Mains noise from a switching supply has to be stopped right behind its inlet. This part does that for live and neutral together.
- 2 x 4 mH at 10 A, losing about 2 W.
- It is soldered into a 1.6 mm circuit board with four 1.25 mm holes at the corners of a 20 x 10 rectangle.
- Room centred on those holes: 28 along the long side, 18 across, 27 high.
- It stands directly behind a vented wall with holes up to 5 mm. A test probe pushed through them must not touch winding or pins.
- Air at up to 65 °C flows past; flame rating V-0.

100,000 are needed each year.

The probe decides the form. An open wound ring would meet the electrical needs, but its copper would lie within reach of the vents. So I specify a common-mode ring choke shut in a PBT V-0 case that stands right on the board and hides the pins as well.

The wound ring is 22 across and stands upright. Lying flat it would be wider than the 18 mm available. With 0.8 walls the case comes to 24 long, 15.6 wide and 24 high, inside the room on every side.

Its top is rounded to 11.5, following the ring, so the air meets an arch and not a square block. Four 1 mm leads drop from the base on the 20 x 10 pattern and reach 1.4 below a 1.6 board for soldering. It is a bought winding.

The part in FreeCAD (millimetres):

```python
"""Filter choke. A wound ring of 22, shut in a case with walls of 0.8 that stands on the board: no probe through the vents reaches winding or pins."""

import FreeCAD as App
import Part
from FreeCAD import Vector

BOARD_T = 1.6
LEAD_END = -BOARD_T - 1.4
FILTER_LEADS = [(10, 5, 1), (10, -5, 1), (-10, -5, 1), (-10, 5, 1)]


def leads(pins, top):
    return [
        Part.makeCylinder(d / 2, top - LEAD_END, Vector(x, y, LEAD_END))
        for x, y, d in pins
    ]


case = Part.makeBox(24, 15.6, 24, Vector(-12, -7.8, 0))
top_sides = [
    e
    for e in case.Edges
    if abs(e.CenterOfMass.z - 24) < 1e-6 and abs(abs(e.CenterOfMass.x) - 12) < 1e-6
]
choke = case.makeFillet(11.5, top_sides).fuse(leads(FILTER_LEADS, 1))

result = choke
Part.show(result)
```
